Design the fork that holds the nose wheel of a 230 kg unmanned aircraft under its steering strut.

Heights are above the bottom of the main wheels, with the aircraft level in flight, in mm:
- Wheel axis at 147; tyre 200 in diameter and 58 wide.
- The axle is 84 long, stands between the legs, and is tapped M8 at both ends.
- The steel strut is 25 in diameter and stands on the fork's top face at height 300. Its end has a spigot, 15.8 in diameter and 8 long. It will be welded on.
- Load at the axle: 0.7 kN upward and 0.3 kN aft.
- Gravel strips: a stone carried round by the tyre must not jam.
- Quantity: 20 a year.

At this number a single bent bar beats a fork welded from three plates: it has no welds at the corners, where the legs bend. I use S355 flat, 30 x 8 mm, which welds readily to the strut.

The legs stand 84 mm apart to take the axle. That leaves 13 mm on each side of the tyre and 45 mm over it for stones. The inside bend radius is 28 mm, 3.5 times the thickness, so the bar bends without cracking.

The top is weakest at the strut's 16 mm hole. Half the upward load at the leg's middle gives 350 N x 46 mm = 16 N m. On the 14 mm of width that is left, that makes 108 MPa, even if the weld carried nothing. The aft load makes about 18 MPa in the legs and twists the top to 42 MPa.

Each leg has a 9 mm hole for the axle's screw, and runs 16 mm past the axis.

CAD program (FreeCAD, mm):

```python
"""Nose fork."""

import FreeCAD as App
import Part
from FreeCAD import Vector

Y = Vector(0, 1, 0)
Z = Vector(0, 0, 1)
CLEAR = {3: 3.4, 4: 4.5, 5: 5.5, 6: 6.6, 8: 9, 12: 13.5}  # clearance holes
NOSE_WHEEL = (1126, 147)
FORK_IN, FORK_W, FORK_T, FORK_R, FORK_TOP = 84, 30, 8, 28, 300


def drilled(holes):
    """Cutters for holes given as place, direction, diameter and depth."""
    cutters = []
    for at, way, d, depth in holes:
        cutters.append(Part.makeCylinder(d / 2, depth + 4, Vector(*at) - way * 4, way))
    return cutters


def arch(half, bottom, top, r):
    """A block across the fork's width, with its two top corners rounded."""
    block = Part.makeBox(FORK_W, 2 * half, top - bottom, Vector(-FORK_W / 2, -half, bottom))
    corners = [e for e in block.Edges
               if abs(e.CenterOfMass.y) > half - 0.01 and e.CenterOfMass.z > top - 0.01]
    return block.makeFillet(r, corners)


FORK_DROP = NOSE_WHEEL[1] - 16
FORK_HOLES = [((0, side * (FORK_IN / 2 + FORK_T), NOSE_WHEEL[1]), Y * -side, CLEAR[8], FORK_T + 1) for side in (1, -1)] + [((0, 0, FORK_TOP), Z * -1, 16, FORK_T + 1)]

half, top, r = FORK_IN / 2, FORK_TOP - FORK_T, FORK_R
fork = arch(half + FORK_T, FORK_DROP, FORK_TOP, r + FORK_T)
fork = fork.cut(arch(half, FORK_DROP - 10, top, r))
fork = fork.cut(drilled(FORK_HOLES))

result = fork.removeSplitter()
Part.show(result)
```
